- Ties an upright branch to a horizontal busway run in one of the two inside corners.
- Seats on two flat tinned aluminium faces at 90 degrees. Datum: the line where they meet, and the housing's middle plane.
- Each face has six 6 mm holes with captive M5 threads behind: 35, 52 and 69 mm from the datum line, 69 mm either side of the middle.
- Covers lie 15 mm off each face, and M5 heads with their washers need 4.7 of that. The covers' legs begin 77.5 mm from the middle.
- Worst load: someone leans on the riser above, which pulls the upright side away from the run with 5.5 kN.
- Earth fault: 9 kA for 1 s from one face to the other.
- 1,000 a year, indoors.

Two flat seats at a right angle call for stock angle: 80 x 80 x 8 in 6063-T6, sawn to 153 mm, drilled in a jig and tinned. The 80 mm legs leave 11 mm beyond the last holes' centres, and the length stays 1 mm inside the covers' legs.

The pull sets the thickness. From the middle of the upright leg to the first bolt row is 31 mm, so 5.5 kN gives 170 N m. At that row, less two holes, an 8 mm leg sees about 114 MPa against a yield of 170. A 6 mm leg would see over 200. With bolt heads on top, 8 mm uses 12.7 of the 15 mm under the covers.

The holes are 6.2 mm, 0.6 round the bolt, so the cleat follows the two faces without reaming.

For earth, 1,125 mm² at the drilled row carries 9 kA at 8 A/mm², and six clamped spots on each face take 1.5 kA each.

CAD program (build123d, mm):

```python
"""Corner cleat. An equal angle, its heel on the y axis."""

from build123d import *

SIDES = (-1, 1)
SHELF_TOP = 51
BOLT_Y = 69
WALL_PAD = 5  # thickness of the flanges whose faces the cleat seats on
WALL_TOP = SHELF_TOP + WALL_PAD
WALL_REACH = BOLT_Y + 7.5
TIE_LENGTH = 2 * WALL_REACH
CLEAT_LEG, CLEAT_THICK = 80, 8
CLEAT_HOLE = 6.2
CLEAT_BOLTS = [91, 108, 125]  # from the tee's centre, along the run and up the branch
CLEAT_HOLES = [(x - WALL_TOP, way * BOLT_Y) for x in CLEAT_BOLTS for way in SIDES]  # in each leg, from the heel

with BuildPart() as cleat:
    with BuildSketch(Plane.XZ):
        Rectangle(CLEAT_LEG, CLEAT_THICK, align=Align.MIN)
        Rectangle(CLEAT_THICK, CLEAT_LEG, align=Align.MIN)
    extrude(amount=TIE_LENGTH / 2, both=True)
    with Locations(Plane.XY, Plane.ZY):
        with Locations(*CLEAT_HOLES):
            Hole(CLEAT_HOLE / 2)

result = cleat.part
```
